- Joins the knee drive of an exoskeleton's left leg to the sliding bar that sets thigh length.
- Datum: knee axis and leg plane; x up the thigh, y forward, z outward.
- On the axis: gear ring 85 × 10 from z −3.5, twelve M3 on 79; output bearing, 86 outside, ending at z −6, its clamp ring held by ten M3 and clocked by two 4 mm dowels, all on 93 and set out from its stop ridge, which lies 55° from x toward y; input bearing 21 × 5 from z 5.5.
- Motor: 68 diameter, face z 6.5, at (88.4, −15.6), four M4 on 46, ±1 mm for belt tension.
- Bar: 23.8 × 20, middle y 37, outer face z 6.5; its end lies 52 to 172 from the knee. M6 studs at x 192 and 226.
- Cuff block inside: M4 at x 202 and 232, y 21 and 53.
- Outside, all M3: belt guard at (−10.3, 28.2), (−19.3, −23), (109.1, −3) and (103.6, −34.5); knee guard at (79, −43) and (99, −44.5); knee hood at (46, 53) and (54, 53).
- Thigh cover behind, its inner face at y −51.5: one M4 along y at x 122, z 2.
- A shell on the shank, radius 55, comes round the front to 33° from the thigh's line.
- Peak torque 105 N m. 50 a year.

Bearings, gear and bar must stay in line under 105 N m, so one piece holds them all. It is milled from 7075 and 19.5 mm thick. Every seat opens to the inner side, and the three bores on the knee axis are cut in one clamping, which keeps them concentric.

The housing is 100 mm across and leaves 7 mm round the output bearing. A 5 mm web on the outer side carries gear and motor. The motor's holes are slots along the belt, 1 mm each way.

The bar runs in a channel 24 mm wide between 8 mm walls; beside the motor the rear one thins to 4.6 mm. The channel ends 238 mm from the knee, so at the longest setting 66 mm of bar is still held. The torque then presses on the walls with at least 105 / 0.066 = 1.6 kN. An arc-shaped slot between radii 50 and 58 lets the shank's shell pass when the leg straightens.

The model, in FreeCAD:

```python
"""Left lower frame."""

import math
import FreeCAD as App
import Part
from FreeCAD import Vector


def sin(degrees):
    return math.sin(math.radians(degrees))


def cos(degrees):
    return math.cos(math.radians(degrees))


def polar(radius, angle, about=(0, 0)):
    return (about[0] + radius * cos(angle), about[1] + radius * sin(angle))


def bolt_circle(diameter, count, start=0, about=(0, 0)):
    return [polar(diameter / 2, start + 360 * k / count, about) for k in range(count)]


THIGH = 455
HIP_FLEXION = 108
HIP_EXTENSION = 21
KNEE_FLEXION = 112
KNEE_EXTENSION = 2
THIGH_TRAVEL = [length - THIGH for length in (370, 490)]
CLEAR = {2.5: 2.7, 3: 3.4, 4: 4.5, 5: 5.5, 6: 6.6}  # clearance holes
DOWEL_HOLE = {4: 3.98, 6: 5.97, 10: 9.97}  # reamed for a press fit
SEAT_PLAY = 0.02
FRAME_Z = -8
WEB_Z = 6.5
FRAME_TOP = 11.5
HOUSING_D = 100
ROLLER_D = 86
ROLLER_W = 8
ROLLER_Z = -14
GEAR_D = 85
BEARINGS = {"688": (8, 10.6, 16, 5), "6801": (12, 14.9, 21, 5)}  # sealed, clearance C3; bore, inner ring, outside, width
MAIN_SEAT = BEARINGS["6801"][2] + SEAT_PLAY
MAIN_BEARING_Z = 5.5
BELT_CENTRES = 89.75
BELT_SKEW = 10
MOTOR_D = 68
MOTOR_AT = polar(BELT_CENTRES, -BELT_SKEW)
MOTOR_SCREWS = bolt_circle(46, 4)
SPLINE_SCREWS = bolt_circle(79, 12, 15)
RING_CIRCLE = 93
SWING = {"hip": (270 - HIP_FLEXION, 270 + HIP_EXTENSION), "knee": (180 - KNEE_EXTENSION, 180 + KNEE_FLEXION)}  # heading of the pelvic arm or the shank, from the joint's axis
RIDGE = {kind: sum(ends) / 2 - 180 for kind, ends in SWING.items()}  # heading of the clamp ring's stop ridge
RING_SCREWS = [polar(RING_CIRCLE / 2, side * angle) for angle in (17, 51, 92, 127, 162) for side in (1, -1)]  # from the ridge's middle
RING_DOWELS = [polar(RING_CIRCLE / 2, angle) for angle in (110, -110)]
GUARD_FEET = [(-15, 26), (-15, -26), (108, 16), (108, -16)]
FRAME_END, GUIDE_END, FRAME_REAR = 130, 238, -49.5
BAR_Y = 37
BAR_W = 24
BAR_END = 318
GUIDE_WALL = 8
GUIDE_REAR, GUIDE_FRONT = BAR_Y - BAR_W / 2 - GUIDE_WALL, BAR_Y + BAR_W / 2 + GUIDE_WALL
THIGH_LEVERS = [(x, BAR_Y) for x in (192, 226)]
BLOCK_SCREWS = [(x, y) for x in (202, 232) for y in (GUIDE_REAR + 4, GUIDE_FRONT - 4)]
HOOD_SCREWS = [(46, 53), (54, 53)]
COVER_POST = (122, 2)
COVER_Y = 4
COVER_HALF_D = 58
COVER_TOP_WALL = 2.5
KNEE_GUARD_SCREWS = [(79, -43), (99, -44.5)]


def arc(a, middle, b):
    return Part.Arc(a, middle, b).toShape()


def outline(corners):
    """The edges of an open polygon; a corner with a third number is rounded by that radius."""
    points = [Vector(c[0], c[1], 0) for c in corners]
    edges = []
    last = points[0]
    for i in range(1, len(points) - 1):
        corner = points[i]
        if len(corners[i]) > 2:
            radius = corners[i][2]
            back = (points[i - 1] - corner).normalize()
            ahead = (points[i + 1] - corner).normalize()
            half = back.getAngle(ahead) / 2
            start = corner + back * (radius / math.tan(half))
            end = corner + ahead * (radius / math.tan(half))
            middle = corner + (back + ahead).normalize() * (radius / math.sin(half) - radius)
            edges += [Part.makeLine(last, start), arc(start, middle, end)]
            last = end
        else:
            edges.append(Part.makeLine(last, corner))
            last = corner
    edges.append(Part.makeLine(last, points[-1]))
    return edges


def pad(edges, z0, z1):
    face = Part.Face(Part.Wire(edges))
    face.translate(Vector(0, 0, z0))
    return face.extrude(Vector(0, 0, z1 - z0))


def box(x0, x1, y0, y1, z0, z1):
    return Part.makeBox(x1 - x0, y1 - y0, z1 - z0, Vector(x0, y0, z0))


def slot(a, b, width, z0, z1):
    along = (b - a).normalize() * (width / 2)
    side = Vector(-along.y, along.x, 0)
    return pad([
        Part.makeLine(a - side, b - side),
        arc(b - side, b + along, b + side),
        Part.makeLine(b + side, a + side),
        arc(a + side, a - along, a - side),
    ], z0, z1)


def drill(part, diameter, centres, z0=-300, z1=300):
    return part.cut([Part.makeCylinder(diameter / 2, z1 - z0, Vector(x, y, z0)) for x, y in centres])


def turned_by(points, angle):
    return [(x * cos(angle) - y * sin(angle), x * sin(angle) + y * cos(angle)) for x, y in points]


def thigh_frame(far_end, guide_start, kind):
    """The gear housing, the motor's web and the channel of the length bar."""
    housing_r = HOUSING_D / 2

    # fillet of radius 5 between the housing and the arm's rear edge
    arm_start = Vector(30, -13.5, 0)
    along = (Vector(57, -25.5, 0) - arm_start).normalize()
    outward = Vector(along.y, -along.x, 0)
    base = arm_start + outward * 5
    reach = base.dot(along)
    centre = base + along * (math.sqrt(reach ** 2 - base.dot(base) + (housing_r + 5) ** 2) - reach)
    on_housing = centre * (housing_r / (housing_r + 5))
    on_arm = centre - outward * 5
    fillet_middle = centre + ((on_housing - centre) + (on_arm - centre)).normalize() * 5

    # way of the cap: 8 wide around the housing, with a round end at 34.5 degrees
    way_r = housing_r + 8
    way_y = math.sqrt(way_r ** 2 - 41 ** 2)
    way_corner = Vector(41, way_y, 0)
    way_middle = Vector(*polar(way_r, (34.5 + math.degrees(math.atan2(way_y, 41))) / 2), 0)
    way_outer = Vector(*polar(way_r, 34.5), 0)
    way_end = Vector(*polar(4, 34.5 - 90, polar(housing_r + 4, 34.5)), 0)
    way_inner = Vector(*polar(housing_r, 34.5), 0)

    edges = outline([(on_arm.x, on_arm.y), (57, -25.5, 8), (74, FRAME_REAR, 15), *far_end, (41, GUIDE_FRONT, 3), (41, way_y)])
    edges += [
        arc(way_corner, way_middle, way_outer),
        arc(way_outer, way_end, way_inner),
        arc(way_inner, Vector(-housing_r, 0, 0), on_housing),
        arc(on_housing, fillet_middle, on_arm),
    ]
    part = pad(edges, FRAME_Z, FRAME_TOP)

    part = drill(part, ROLLER_D, [(0, 0)], FRAME_Z, ROLLER_Z + ROLLER_W + 0.5)
    part = drill(part, GEAR_D, [(0, 0)], FRAME_Z, WEB_Z)
    part = drill(part, MAIN_SEAT, [(0, 0)], FRAME_Z, MAIN_BEARING_Z + BEARINGS["6801"][3])
    part = drill(part, 18, [(0, 0)])

    part = drill(part, MOTOR_D + 4, [MOTOR_AT], FRAME_Z, WEB_Z)
    part = part.cut(box(55, 114, -60, -20, FRAME_Z, WEB_Z))
    part = part.cut(box(MOTOR_AT[0], FRAME_END + 9, -44, GUIDE_REAR, FRAME_Z, WEB_Z))

    channel = box(guide_start, 300, BAR_Y - BAR_W / 2, BAR_Y + BAR_W / 2, FRAME_Z, WEB_Z)
    upright = [e for e in channel.Edges if abs(e.Length - (WEB_Z - FRAME_Z)) < 1e-6]
    part = part.cut(channel.makeFillet(4, upright))
    part = part.removeSplitter()

    slack = Vector(*polar(1, -BELT_SKEW), 0)
    motor = Vector(*MOTOR_AT, 0)
    part = part.cut(slot(motor - slack, motor + slack, 16.2, 0, FRAME_TOP))
    for x, y in MOTOR_SCREWS:
        at = motor + Vector(x, y, 0)
        part = part.cut(slot(at - slack, at + slack, CLEAR[4], 0, FRAME_TOP))
    part = drill(part, CLEAR[3], turned_by(RING_SCREWS, RIDGE[kind]) + turned_by(SPLINE_SCREWS, -BELT_SKEW))
    part = drill(part, 3, turned_by(GUARD_FEET, -BELT_SKEW))
    part = drill(part, DOWEL_HOLE[4], turned_by(RING_DOWELS, RIDGE[kind]))
    return part


def make_left_lower_frame():
    floor = COVER_Y - COVER_HALF_D + COVER_TOP_WALL
    far_end = [(104, FRAME_REAR, 10), (112, floor, 10), (FRAME_END, floor, 2), (FRAME_END, GUIDE_REAR, 8), (GUIDE_END, GUIDE_REAR, 2), (GUIDE_END, GUIDE_FRONT, 2)]
    part = thigh_frame(far_end, THIGH + THIGH_TRAVEL[0] - BAR_END - 1, "knee")
    part = drill(part, CLEAR[6], THIGH_LEVERS)
    part = drill(part, CLEAR[4], BLOCK_SCREWS)
    part = drill(part, 3, HOOD_SCREWS + KNEE_GUARD_SCREWS)
    part = part.cut(Part.makeCylinder(2, 17, Vector(COVER_POST[0], -60, COVER_POST[1]), Vector(0, 1, 0)))
    return part.removeSplitter()


result = make_left_lower_frame()
Part.show(result)
```
